Pressing a pipette's tip release drives a round collar 7 mm down, and this part carries the push, at any swivel angle, to the bar that strips the tips: 35 N at worst, on the row's centreline. Heights are from the bar's rim: the collar's face, 22 mm inside and 25.4 mm outside, rests at 91.7 mm round a 14 mm neck with a 12.4 mm waist from 92.5 to 94.9 mm; a return spring, 16.4 mm across and 22.2 mm long, stands at 67.5 mm in a housing notch 21.6 mm wide with its floor at 67.2 mm; the housing's front lies 11.4 mm before the axis, or 9.9 mm in a 15.8 mm-wide recess below 10 mm; and the bar's socket, 3.1 x 15.2 mm and 12.3 mm deep, is centred 11.7 mm before it, with open-ended catches 10.2 mm down, where draft has narrowed it to 15 mm. Both come off by hand; 121 °C steam, 70% ethanol, 5,000 a year.

The push arrives round the neck but has to leave in front of the housing, so bending decides this part. A tongue 3 mm thick enters the bar. Between the slots that free its prongs it is 10.2 mm wide, and 35 N at 11.7 mm gives 35 x 11.7 / 15.3 = 27 MPa. That is about where PP yields, so I mould it in PPS-GF40, which also bears the steam.

A spine 23 mm wide and 3.3 mm thick runs up the housing's front with 0.3 mm to spare. At the top, a ring takes the collar at any angle. Its keyhole is 14.3 mm round with a 12.7 mm slot: once the bar and the handle with its collar are off, the ring lifts 3 mm to the neck's waist and comes off forward. A sleeve open to the rear covers the spring's upper part and stops 1.5 mm above the notch at full travel.

The two prongs are 1.2 mm thick. Their barbs give way by 0.46 mm, a strain of 1.5 x 1.2 x 0.46 / 10.9² = 0.7%, and slope both ways, so the bar pulls off by hand.

CAD program (OpenSCAD, mm):

```openscad
// Ejector yoke, upright on the neck's axis: the front is -x, and the bar's rim is at z = BAR_TOP, not at 0.

$fn = 96;
eps = 0.01;

DRAFT = 0.6;
SLOPE = tan(DRAFT);
EJECT_TRAVEL = 7;
BAR_FACE = 9.5;
BAR_TOP = 24.8;
NOTCH = 92;
NECK_D = 14;
SLEEVE = NOTCH + 1.5 + EJECT_TRAVEL;
SLEEVE_R = 10.5;
YOKE_PLATE = 113;
YOKE_TOP = 116.5;
YOKE_SEAT = YOKE_TOP - 2;
WAIST_D = 12.4;
SPINE_W = 23;
SPINE_IN = 11.7;
SPINE_OUT = 15;
SPINE_CROWN = 0.7;
TONGUE = 3;
TONGUE_IN = 10.2;
TONGUE_W = 14.8;
TONGUE_END = 12.7;
TONGUE_TOP = 32;
BARB = 14.6;
YOKE_SPRING_D = 16.4;

// A side view of (x, height) corners, drawn out across the whole yoke.
module across(points) {
    rotate([90, 0, 0])
        linear_extrude(120, center = true)
            polygon(points);
}

// The crowned spine, from x = -SPINE_IN outward; its underside is drafted both ways.
module spine_section() {
    crown_r = (pow(SPINE_W / 2, 2) + pow(SPINE_CROWN, 2)) / (2 * SPINE_CROWN);
    edge = -SPINE_IN - SLOPE * SPINE_W;
    intersection() {
        offset(r = 1.5) offset(delta = -1.5)
            intersection() {
                translate([crown_r - SPINE_OUT, 0]) circle(crown_r, $fn = 720);
                translate([-20, -SPINE_W / 2]) square([20, SPINE_W]);
            }
        polygon([[-20, SPINE_W], [edge, SPINE_W], [-SPINE_IN, 0],
                 [edge, -SPINE_W], [-20, -SPINE_W]]);
    }
}

// The sleeve's inside, open to the rear so that the yoke goes on over its spring.
module yoke_room() {
    r = YOKE_SPRING_D / 2 + 0.25;
    translate([0, 0, SLEEVE - 1])
        linear_extrude(YOKE_SEAT - SLEEVE + 1) {
            circle(r);
            polygon([[0, -r], [30, -r - 30 * SLOPE], [30, r + 30 * SLOPE], [0, r]]);
        }
}

// The barbs of its two prongs are ramped both ways, so that the bar pulls off by hand.
module tongue() {
    half = TONGUE_W / 2;
    outer = -TONGUE_IN - TONGUE;
    lean = SLOPE * (BAR_TOP - BAR_FACE);
    intersection() {
        rotate([90, 0, 90])
            linear_extrude(2 * SPINE_OUT, center = true)
                for (side = [0, 1])
                    mirror([side, 0])
                        polygon([[0, TONGUE_END], [4.9, TONGUE_END], [5.1, BAR_TOP],
                                 [half - 1.2, BAR_TOP], [half - 1.15, BARB - 2.3],
                                 [half - 0.2, BARB - 2.3], [half + 0.55, BARB - 0.85],
                                 [half + 0.55, BARB - 0.55], [half, BARB],
                                 [half, TONGUE_TOP], [0, TONGUE_TOP]]);
        across([[outer + lean, BAR_FACE], [-TONGUE_IN - lean, BAR_FACE],
                [-TONGUE_IN, BAR_TOP], [-TONGUE_IN, TONGUE_TOP - 4],
                [-SPINE_IN - 0.3, TONGUE_TOP], [outer, TONGUE_TOP], [outer, BAR_TOP]]);
    }
}

// The top plate; its underside rises from the middle to both sides.
module plate() {
    intersection() {
        translate([0, 0, YOKE_PLATE])
            linear_extrude(YOKE_TOP - YOKE_PLATE) {
                circle(12.3);
                translate([-12.2, -(SPINE_W - 0.6) / 2]) square([12.2, SPINE_W - 0.6]);
            }
        rotate([90, 0, 90])
            linear_extrude(60, center = true)
                polygon([[0, YOKE_PLATE], [20, YOKE_PLATE + 20 * SLOPE], [20, YOKE_TOP + 1],
                         [-20, YOKE_TOP + 1], [-20, YOKE_PLATE + 20 * SLOPE]]);
    }
}

module ejector_yoke() {
    difference() {
        union() {
            plate();
            translate([0, 0, BAR_TOP])
                linear_extrude(YOKE_TOP - BAR_TOP) spine_section();
            tongue();
            translate([0, 0, SLEEVE])
                linear_extrude(YOKE_PLATE + 1 - SLEEVE)
                    intersection() {
                        circle(SLEEVE_R);
                        translate([-15.5, -20]) square([20, 40]);
                    }
            translate([-11, 0, YOKE_PLATE - 4])
                cube([3, 1.6, 10], center = true);
        }
        yoke_room();
        // a keyhole that passes the neck's waist only
        translate([0, 0, YOKE_SEAT - eps])
            linear_extrude(YOKE_TOP - YOKE_SEAT + 2 * eps) {
                circle(NECK_D / 2 + 0.15);
                translate([0, -(WAIST_D + 0.3) / 2]) square([15, WAIST_D + 0.3]);
            }
    }
}

ejector_yoke();
```
